A lifting tool's handles sit at the end of a 30 mm square steel tube with a 2 mm wall. Design the end piece that joins this tube to the mast's clamp.

The clamp's face is upright, 65 mm wide and 80 high; its centre is the datum, and the tube starts out from there, square to the face. Four M8 bolts come through the clamp at 23 mm to each side and 29 mm up and down. They also close the clamp, so your piece lies under their heads.

The handles weigh about 10 kg and sit 426 mm out from the clamp's face. The fitter adds up to 60 N there, in any direction.

Tube and end piece are finished as one, against wet hands and grit. We'll order 150 a year.

The handles' weight and a downward push make (98 + 60) N × 0.426 m = 67 N m at the clamp. Over 58 mm of bolt spacing, the upper pair of bolts pulls with 1.2 kN.

A flat plate the size of the clamp's face, 65 × 80 mm, is enough. It is laser-cut S235, welded to the tube's end. The bolts lie 14 mm beyond the tube's edge, so the plate bends with about 17 N m over its 65 mm width. At 6 mm thick that is some 43 MPa.

Its four holes are 9 mm for the M8 bolts. A fifth in the middle opens into the tube: plate and tube are zinc-plated together after welding, and without it the bath would be caught behind the plate. The outer corners are rounded to 5 mm, since hands pass close by.

The model, in FreeCAD:

```python
"""Outrigger flange, drawn lying flat: z = 0 on the clamp's face, z out along the tube, the 80 mm height along y."""

import FreeCAD as App
import Part
from FreeCAD import Vector

CLEAR = {4: 4.5, 5: 5.5, 6: 6.6, 8: 9, 10: 11, 12: 13.5, 16: 18}
SPLIT_W = 65
SPLIT_SCREW_Y = 23
BLOCK_H = 80
BLOCK_BOLT_Z = 29
BLOCK_FLANGE_T = 6
SIDES = (-1, 1)


def corners(x, y):
    return [(i * x, j * y) for i in SIDES for j in SIDES]


def rounded(length, width, radius, thickness):
    box = Part.makeBox(length, width, thickness, Vector(-length / 2, -width / 2, 0))
    upright = [e for e in box.Edges if e.BoundBox.ZLength > thickness / 2]
    return box.makeFillet(radius, upright)


def through(shape, points, d):
    """Holes along z right through the piece."""
    bottom = shape.BoundBox.ZMin - 1
    height = shape.BoundBox.ZLength + 2
    return shape.cut([Part.makeCylinder(d / 2, height, Vector(x, y, bottom)) for x, y in points])


piece = rounded(SPLIT_W, BLOCK_H, 5, BLOCK_FLANGE_T)
piece = through(piece, [(0, 0), *corners(SPLIT_SCREW_Y, BLOCK_BOLT_Z)], CLEAR[8])

result = piece
Part.show(result)
```
